A hand lever charges the breaker's closing spring through a ratchet. One pawl on the lever drives it, and one on the frame holds it. I want the same piece for both, so 6,000 a year.

Seen from the camshaft's axis, with the pawl's pivot at 0° and the driving direction positive: the pivot is 36 out, on a 7.94 mm journal with 8.2 of length. The ratchet is 10 thick and has 24 teeth with radial faces, from radius 22.6 to 27. The holding pawl meets a face at 31.5°. The drive pawl's next face stands at 35° when the lever rests, and the pawl needs 3.5° of free way to drop in.

A light tension spring, 27 between its 3 mm pins, pulls each pawl in. Its far pin is 16.4 out at -34° for driving, and 30.2 out at 69° for holding.

Worst load: 150 N at 170 mm on the lever. Life: 15,000 chargings, each passing 24 teeth.

Both jobs ask for a bearing face 31.5° ahead of the pivot: there the holding pawl touches its tooth, and the drive pawl keeps its 3.5° of free way. So one shape serves twice.

The pull gives 150 N x 170 / 25.3 mm = 1.0 kN at the tooth. The pawl is 8 thick, which leaves 0.2 on its journal, and its face laps the tooth by 3.3 mm. The pressure is about 40 MPa.

The tooth's push passes about 5 mm inside the pivot, and so turns the pawl further into the ratchet. The spring only has to bring it down, and can be light.

In its life the tip drops over 15,000 x 24 = 360,000 teeth. That calls for a hard skin on a tough core: 16MnCr5, laser-cut and case-hardened. Hardening distorts a little, so the 8 mm bore is ground afterwards. The 2.98 mm hole for the spring's pin is too fine for a laser in 8 mm plate: it is drilled, kept soft with paste, and reamed after hardening.

The hub is 14 in diameter. The spring's pin is pressed in 11.7 from the pivot, where either spring direction turns the tip inward.

CAD program (OpenSCAD, mm):

```openscad
// Ratchet pawl. The origin is on its pivot's axis, halfway through its thickness.
// CAMSHAFT is the brief's datum; angles about it are the brief's plus 20 degrees.

$fn = 96;

function polar(centre, r, angle) = centre + r * [cos(angle), sin(angle)];
function unit(v) = v / norm(v);

CAMSHAFT = [58, 116];
RATCHET_ROOT = 23;
RATCHET_TIP = 27;
FIRST_TOOTH = 55;
DRIVE_PAWL = polar(CAMSHAFT, 36, 20);
PAWL_POST = CAMSHAFT + [26, 21];
PAWL_LASH = 3.5;
POST_D = 3;
SNUG = 0.02;
POST_HOLE = POST_D - SNUG;

// Arc that rounds corner p between neighbours a and b of a clockwise outline.
function rounded(a, p, b, r, steps = 24) =
    let (
        u = unit(a - p),
        v = unit(b - p),
        half = acos(u * v) / 2,
        inward = unit(u + v),
        centre = p + inward * r / sin(half),
        middle = atan2(-inward[1], -inward[0]),
        sweep = 90 - half
    )
    [for (i = [0 : steps]) polar(centre, r, middle + sweep * (1 - 2 * i / steps))];

module disc(place, d) {
    translate(place) circle(d = d);
}

// A flat piece, t thick along x, drawn in (y, z).
module plate(t) {
    rotate([90, 0, 90])
        linear_extrude(height = t, center = true)
            children();
}

tip = [for (r = [RATCHET_ROOT + 0.7, RATCHET_TIP + 2])
    polar(CAMSHAFT, r, FIRST_TOOTH - PAWL_LASH)];
heel = polar(DRIVE_PAWL, 6.5, 35);

module shape() {
    polygon(concat(
        tip,
        rounded(tip[1], CAMSHAFT + [29, 26], heel, 6),
        [heel, polar(DRIVE_PAWL, 6.5, 175), CAMSHAFT + [22, 18.5]]
    ));
}

plate(8)
    translate(-DRIVE_PAWL)
        difference() {
            union() {
                shape();
                disc(DRIVE_PAWL, 14);
            }
            disc(DRIVE_PAWL, 8);
            disc(PAWL_POST, POST_HOLE);
        }
```
